At the far end of a cable-stripping tool, this part holds up a 6.35 mm guide plate that steers the conductor into line. In the tool's x and z, the conductor runs at (-25, 205) and the guide plate has 3.4 mm holes at (-40, 157) and (-10, 157); the base plate's top is at z 6, with countersunk M4 holes in one row at x -42, -25 and -8, and the hood above it leaves an opening of 52 x 10 mm. If the arm lets the tool down on this guide alone, it sees 100 N at the conductor, in any direction; outdoor use, 60 a year.

The hood's 52 x 10 opening suggests a flat plate on edge, and 7.94 mm plate, 50 wide, uses nearly all of it. It stands 162 tall, which gives the guide's two M3 threads metal all round.

The bad case is a push across the thickness. With 100 N at 199 mm, the foot takes 19.9 N m and the plate bends at about 39 MPa, low for 6061-T6. The screws have it harder: their lever is half the thickness, 4 mm, so together they pull 5 kN. That is why I use all three positions, at about 1.7 kN each, with M4 threads 13 deep in the plate's edge.

Flat work at this volume is laser-cut, with the tapped holes drilled afterwards in a jig, then powder-coated. The two top corners are rounded to 4 mm.

The part in build123d (millimetres):

```python
"""Guide leg, drawn lying flat: x is the tool's x, y is the tool's z, and the thickness runs up z from 0."""

import math
from build123d import *

THICK_PLATE = 7.94
BACK = 6
GUIDE_SCREWS = [(-40, 157), (-10, 157)]
GUIDE_FOOT_SCREWS = (-42, -25, -8)
CUT = Mode.SUBTRACT
HERE = Location()
WAYS = {"+X": (1, 0, 0), "-X": (-1, 0, 0), "+Y": (0, 1, 0), "-Y": (0, -1, 0), "+Z": (0, 0, 1), "-Z": (0, 0, -1)}
HOLES = []  # the hole table: seat, diameter, depth, counterbore, countersink


def on(face, level, points=((0, 0),)):
    """Seats on the face that looks that way; a seat's z points out of the work."""
    axis = "XYZ".index(face[1])
    return [Plane((*p[:axis], level, *p[axis:]), x_dir=(0, 1, 0) if axis == 0 else (1, 0, 0), z_dir=WAYS[face]).location for p in points]


def outline(points, radius=0):
    """A sketch through (x, y) or (x, y, corner radius)."""
    area = sum(a[0] * b[1] - a[1] * b[0] for a, b in zip(points, [*points[1:], points[0]]))
    with BuildSketch() as sketch:
        Polygon(*[p[:2] for p in (points if area > 0 else points[::-1])], align=None)
        for x, y, r, *_ in [(*p, radius) for p in points]:
            if r:
                fillet(sketch.vertices().sort_by_distance((x, y, 0))[0], r)
    return sketch.sketch


def slab(points, z0, z1, radius=0, mode=Mode.ADD, plane=Plane.XY):
    extrude(plane.offset(z0) * outline(points, radius), z1 - z0, dir=plane.z_dir, mode=mode)


def turned(points, lead=0.3, mode=Mode.ADD, place=HERE):
    """Revolves a profile of (diameter, z) or (diameter, z, corner radius); square outside corners get a lead-in chamfer."""
    rim = [Vector(p[0] / 2, p[1]) for p in points]
    sense = math.copysign(1, sum(a.cross(b).Z for a, b in zip(rim, rim[1:] + rim[:1])))
    profile = []
    for given, a, b, c in zip(points, rim[-1:] + rim, rim, rim[1:] + rim[:1]):
        into, out = (b - a).normalized(), (c - b).normalized()
        size = min(lead, 0.6 * (b - a).length, 0.6 * (c - b).length)
        if size and b.X and len(given) == 2 and sense * into.cross(out).Z > 0.999:
            profile += [(p.X, p.Y) for p in (b - into * size, b + out * size)]
        else:
            profile.append((b.X, b.Y, *given[2:]))
    revolve(place * Plane.XZ.location * outline(profile), Axis.Z.located(place), mode=mode)


def holes(d, seats, depth, counterbore=None, countersink=0):
    """Holes at the seats; counterbore is (diameter, depth), countersink its diameter at 90 degrees."""
    HOLES.extend((seat, d, depth, counterbore, countersink) for seat in seats)
    mouth = [(d, 0)]
    if counterbore:
        mouth = [(counterbore[0], 0), (counterbore[0], -counterbore[1]), (d, -counterbore[1])]
    if countersink:
        mouth = [(countersink, 0), (d, (d - countersink) / 2)]
    with BuildPart(mode=Mode.PRIVATE) as drill:
        turned([(0, 0), *mouth, (d, -depth), (0, -depth)], 0)
    with Locations(*seats):
        add(drill.part, mode=CUT)


with BuildPart() as part:
    slab([(-50, BACK), (0, BACK), (0, 168, 4), (-50, 168, 4)], 0, THICK_PLATE)
    holes(3, on("+Z", THICK_PLATE, GUIDE_SCREWS), THICK_PLATE)
    holes(4, on("-Y", BACK, [(x, THICK_PLATE / 2) for x in GUIDE_FOOT_SCREWS]), 13)

result = part.part
```
